Design the padding for the forearm table of a walking trainer. Patients lean on it for half an hour, with up to 500 N.

It is glued to a plywood board and has the same outline. The board has 27 vent holes of 36 mm, and the flanges of eight tee nuts, 17 mm across, stand 1.2 mm out of its top. Sizes are from the middle of the board's front edge:
- 748 mm wide and 485 mm deep, with outer corners of 110 mm radius in front and 60 mm at the rear.
- In front, a notch 296 mm wide and 85 mm deep for a control box; corners 35 mm at the mouth, 12 mm inside.
- At the rear, a bay 400 mm wide and 150 mm deep for the patient's body; corners 45 mm at the mouth, 90 mm inside.

A 1 mm cover is stretched over it, glued down and stapled round the board's edge. Forearms cross the rim of the bay, so no hard edge may be felt. We build 100 tables a year.

What matters here is the rim. Forearms lie across it, and the cover has to turn over it without creases. So the top edge is rounded at 21 mm all the way round, including the notch and the bay.

The pad is 40 mm thick. Below the rounding that leaves a 19 mm upright side, on which the cover can be pulled down flat. Two forearms press on roughly 0.03 m², so 500 N is about 17 kPa. Whether the foam keeps the board from being felt after half an hour is to be tried with patients.

I have it poured as cold-cure foam in a mould. Cut from a block, the rounded edge would have to be trimmed by hand round a long outline with twelve inside and outside bends. The mould gives the same edge each time, and the underside comes out flat for gluing. The eight nut flanges press 1.2 mm into it, which 40 mm of foam takes up.

The part in build123d (millimetres):

```python
"""Table foam.

y runs rearward, and the middle of the board's front edge is at x = 0, y = -540. z = 0 is the board's underside; the foam lies on its top, at z = 9.
"""

import math
from build123d import *

TABLE_HALF, TABLE_FRONT, TABLE_REAR = 374, -540, -55
TABLE_NOTCH, TABLE_WELL = (148, -455), (200, -205)  # half width and floor of the cut-outs for the box and the user
BOARD_T, COVER_T, TABLE_PAD_H, TABLE_PAD_EDGE = 9, 1, 50, 22


def rounded_path(corners, radii):
    """Straights and arcs through corners, with one radius or one for each inner corner."""
    points, edges = [Vector(c) for c in corners], []
    radii = radii if isinstance(radii, tuple) else (radii,) * (len(points) - 2)
    start = points[0]
    for before, corner, after, radius in zip(points, points[1:], points[2:], radii):
        back, on = (before - corner).normalized(), (after - corner).normalized()
        half = math.radians(back.get_angle(on)) / 2
        enter, leave = corner + back * (radius / math.tan(half)), corner + on * (radius / math.tan(half))
        if (enter - start).length > 1e-6:
            edges.append(Edge.make_line(start, enter))
        if radius:
            edges.append(Edge.make_three_point_arc(enter, corner + (back + on).normalized() * (radius / math.sin(half) - radius), leave))
        start = leave
    if (points[-1] - start).length > 1e-6:
        edges.append(Edge.make_line(start, points[-1]))
    return edges


def rounded_outline(*corners):
    """A closed outline through corners (x, y, radius)."""
    middle = tuple((a + b) / 2 for a, b in zip(corners[0][:2], corners[-1][:2]))
    face = Face(Wire(rounded_path([middle, *(c[:2] for c in corners), middle], tuple(c[2] for c in corners)))).clean()
    return face if face.normal_at().Z > 0 else -face


def table_outline(grow=0):
    (notch, notch_y), (well, well_y) = TABLE_NOTCH, TABLE_WELL
    half = [(notch - grow, notch_y - grow, 12 - grow), (notch - grow, TABLE_FRONT - grow, 35 + grow), (TABLE_HALF + grow, TABLE_FRONT - grow, 110 + grow), (TABLE_HALF + grow, TABLE_REAR + grow, 60 + grow), (well - grow, TABLE_REAR + grow, 45 + grow), (well - grow, well_y + grow, 90 - grow)]
    return rounded_outline(*half, *[(-x, y, r) for x, y, r in half[::-1]])


outline = table_outline
height = TABLE_PAD_H
edge = TABLE_PAD_EDGE
grow = 0
start = BOARD_T

with BuildPart() as pad:
    extrude(Plane.XY.offset(start) * outline(grow), height - COVER_T + grow - start)
    fillet(pad.faces().sort_by(Axis.Z)[-1].edges(), edge - COVER_T + grow)

result = pad.part
```
